Photoresist from the bottle reaches our pump through this piece, which also has to seat the inlet check ball.

On the supply side comes a 1/4 in PFA tube. Its flared end slides over a nose 6.6 mm across and 6.5 mm long, and a 1/2-20 nut pulls it tight. On the pump side is a PTFE block with an M15 x 1 socket, 10.5 mm deep and threaded for 9 mm. The socket's flat floor has a 5.4 mm hole whose edge stops the ball, and four 2 mm flutes cut into that edge let the resist past the lifted ball. The ball is 6.35 mm across, is pushed shut by a spring from the block, and must lift 1.5 mm. Passages are 4 mm.

When the pump pushes, the shut ball and the joint hold up to 8 bar. PGMEA and ethyl lactate wet the piece, and resist shouldn't stand in the threads. Plan for 300 a year.

PFA withstands the resist's solvents. At 300 a year the nipple is turned from hexagon bar in two chuckings, which leaves a 17 mm hexagon to hold while the tube's nut is tightened.

The ball sits inside the block end. Its seat is the edge of the 4 mm bore, 5.6 mm below the end face, so the ball lifts 1.5 mm before it meets the block. At 8 bar it presses on the seat with 12.6 mm² x 0.8 MPa = 10 N. The 7.6 mm chamber leaves 13.7 mm² round the ball, slightly more than the bore, so it doesn't throttle the suction.

A 10.2 mm land butts on the socket's floor and carries a 10 x 1.5 mm O-ring in a 1.2 mm gap, squeezed 20%. It lies ahead of the M15 thread, which stays dry. If the hexagon met the block at the same 10.5 mm, a nose 0.2 mm shorter than its socket would leave a 1.4 mm gap and only 7% squeeze. The hexagon's block side is therefore faced back 0.3 mm, so that the land butts first, even with that error. On the supply side the flare seals on the nose, ahead of the 1/2-20 thread. Both threads have reliefs for the tool.

The model, in CadQuery:

```python
"""Inlet nipple."""

from math import cos, radians, sqrt, tan
import cadquery as cq

RELIEF = 2
NOSE_D, NOSE_CORE, NOSE_RELIEF, NOSE_THREAD_END = 15, 13.7, 1.6, 7.5
NOSE_DEPTH, NOSE_LAND, NOSE_GLAND = 10.5, 10.2, 1.2  # O-ring 10 x 1.5
PASSAGE = 4
CONNECTOR_AF = 17
NIPPLE_HEX, NIPPLE_THREAD, NIPPLE_NOSE, NIPPLE_NOSE_L, NIPPLE_L = 5, 12.7, 6.6, 6.5, 20.5  # flare end for 1/4 in PFA tube, 1/2-20
HEX_GAP = 0.3  # keeps the hexagon off the block, so that the land butts first
BALL = 6.35
CHAMBER = 7.6
CHECK_LIFT = 1.5
CUP = 5.4
BALL_Z = sqrt(BALL**2 - PASSAGE**2) / 2  # heights from the seat's edge
CUP_Z = BALL_Z + CHECK_LIFT + sqrt(BALL**2 - CUP**2) / 2
SEAT_CONE = (CHAMBER - PASSAGE) / 2 / tan(radians(59))


def rod(d, z0, z1):
    return cq.Workplane("XY", origin=(0, 0, z0)).circle(d / 2).extrude(z1 - z0)


def nose_end():
    """The end that fills the block's socket, down from the hexagon."""
    lead = (NOSE_D - NOSE_CORE) / 2
    return (
        cq.Workplane("XZ")
        .polyline([
            (0, -NOSE_DEPTH),
            (NOSE_LAND / 2, -NOSE_DEPTH),
            (NOSE_LAND / 2, NOSE_GLAND - NOSE_DEPTH),
            (NOSE_CORE / 2, NOSE_GLAND - NOSE_DEPTH),
            (NOSE_CORE / 2, -NOSE_THREAD_END),
            (NOSE_D / 2, lead - NOSE_THREAD_END),
            (NOSE_D / 2, -NOSE_RELIEF),
            (NOSE_CORE / 2, -NOSE_RELIEF),
            (NOSE_CORE / 2, HEX_GAP),
            (0, HEX_GAP),
        ])
        .close()
        .revolve(360, (0, 0, 0), (0, 1, 0))
    )


def ball_seat(depth):
    """The ball's chamber, whose coned floor meets the passage at that depth."""
    floor = depth - SEAT_CONE
    return (
        cq.Workplane("XZ", origin=(0, 0, -NOSE_DEPTH))
        .polyline([
            (0, 0),
            (CHAMBER / 2, 0),
            (CHAMBER / 2, floor),
            (0, floor + CHAMBER / 2 / tan(radians(59))),
        ])
        .close()
        .revolve(360, (0, 0, 0), (0, 1, 0))
    )


NIPPLE_SHOULDER = NIPPLE_L - NIPPLE_NOSE_L

result = (
    cq.Workplane("XY", origin=(0, 0, HEX_GAP))
    .polygon(6, CONNECTOR_AF / cos(radians(30)))
    .extrude(NIPPLE_HEX - HEX_GAP)
    .union(nose_end())
    .union(rod(NIPPLE_THREAD - 1.7, NIPPLE_HEX, NIPPLE_HEX + RELIEF))
    .union(rod(NIPPLE_THREAD, NIPPLE_HEX + RELIEF, NIPPLE_SHOULDER).faces(">Z").chamfer(0.8))
    .union(rod(NIPPLE_NOSE, NIPPLE_SHOULDER, NIPPLE_L).faces(">Z").chamfer(0.8))
    .cut(rod(PASSAGE, -NOSE_DEPTH - 1, NIPPLE_L + 1))
    .cut(ball_seat(CUP_Z))
)
```
